Operators swing a steel clamp lever with up to 150 N, with oily or gloved hands, 30 times a day, and this part covers the lever where they hold it. The arm is 12 mm thick with 1 mm rounded edges; from the pivot axis, x across and y along, its outline runs through these corners, with their radii in brackets: −10.5, 45 (3); −8.5, 73 (14); −11.3, 82 (8); −7.5, 91.5 (6); −10.5, 102 (8); −8, 112 (6); −9, 120 (3); −16, 120 (3); −16, 93 (100); −18, 70 (100); −18.5, 44 (3). The cover starts at y = 53 and takes in the tip; with the lever shut, the bare arm is 26.6 mm from the clamp's face there, and 20 mm must stay free for fingers. 1,500 a year.

The arm already has finger waves, so I follow its outline with an even coat instead of adding a new shape. A wall of 1.6 mm leaves 25 mm for the fingers and makes the handle 15.2 mm thick.

The outer edges get a 3.5 mm radius for the palm. Over the arm's own edges the wall thins to about 1.2 mm, which still covers the steel. The coat closes over the tip, so no steel edge is left there.

Red PVC is soft to hold and easy to see. I mould it straight over the finished lever: it fits the waves without glue, and they keep it from sliding off. The sides have 1 degree of draft both ways from the middle plane, where the mould parts.

CAD program (FreeCAD, mm):

```python
"""Grip."""

import FreeCAD as App
import Part
from FreeCAD import Vector
from math import radians, tan

EDGE = 0.5  # margin past the grip's start, whose edges stay unrounded
LEVER_T, LEVER_EDGE_R = 12, 1
LEVER_L = 120  # from the pin to the tip
ARM_BACK, ARM_BELLY = -16, -6
ARM = [  # corners with their radii: up the belly, over the finger waves, down the back
    (7, 6, 2), (ARM_BELLY, 19, 9), (ARM_BELLY, 39.5, 3), (-10.5, 45, 3), (-8.5, 73, 14), (-11.3, 82, 8), (-7.5, 91.5, 6),
    (-10.5, 102, 8), (-8, 112, 6), (-9, LEVER_L, 3), (-16, LEVER_L, 3), (-16, 93, 100), (-18, 70, 100), (-18.5, 44, 3),
    (ARM_BACK, 38.5, 3), (ARM_BACK, 3, 6), (-6, -8, 2)]
GRIP_START, GRIP_WALL, GRIP_EDGE_R, GRIP_DRAFT = 53, 1.6, 3.5, 1


def arm_outline(z, grow=0):
    """The arm's rounded outline at height z, moved outwards by grow."""
    arcs = []
    for i, (x, y, radius) in enumerate(ARM):
        corner = Vector(x, y, z)
        before = corner - Vector(ARM[i - 1][0], ARM[i - 1][1], z)
        after = Vector(ARM[(i + 1) % len(ARM)][0], ARM[(i + 1) % len(ARM)][1], z) - corner
        n1 = Vector(before.y, -before.x, 0).normalize()  # outward normals of the two sides
        n2 = Vector(after.y, -after.x, 0).normalize()
        if before.cross(after).z < 0:  # hollow corner
            radius = -radius
        centre = corner - (n1 + n2) * (radius / (1 + n1.dot(n2)))
        middle = (n1 + n2).normalize()
        arcs.append([centre + n * (radius + grow) for n in (n1, middle, n2)])
    edges = []
    for i, arc in enumerate(arcs):
        edges.append(Part.Arc(*arc).toShape())
        edges.append(Part.LineSegment(arc[2], arcs[(i + 1) % len(arcs)][0]).toShape())
    return Part.Wire(edges)


def flank_edges(shape, height):
    """The edges round the two flat flanks, at z = -height and z = height."""
    return [e for e in shape.Edges if abs(abs(e.CenterOfMass.z) - height) < 1e-4]


def make_lever():
    lever = Part.Face(arm_outline(-LEVER_T / 2)).extrude(Vector(0, 0, LEVER_T))
    return lever.makeFillet(LEVER_EDGE_R, flank_edges(lever, LEVER_T / 2))


def grip_form():
    """The grip's outside, an even coat round the arm."""
    height = LEVER_T / 2 + GRIP_WALL
    flank_grow = GRIP_WALL - height * tan(radians(GRIP_DRAFT))
    middle = arm_outline(0, GRIP_WALL)
    upper = Part.makeLoft([middle, arm_outline(height, flank_grow)], True, True)
    lower = Part.makeLoft([middle, arm_outline(-height, flank_grow)], True, True)
    keep = Part.makeBox(100, 100, 100, Vector(-50, GRIP_START, -50))
    form = upper.fuse(lower).common(keep).removeSplitter()
    edges = [e for e in flank_edges(form, height) if e.CenterOfMass.y > GRIP_START + EDGE]
    return form.makeFillet(GRIP_EDGE_R, edges)


form, lever = grip_form(), make_lever()
grip = form.cut(lever)

result = grip
Part.show(result)
```
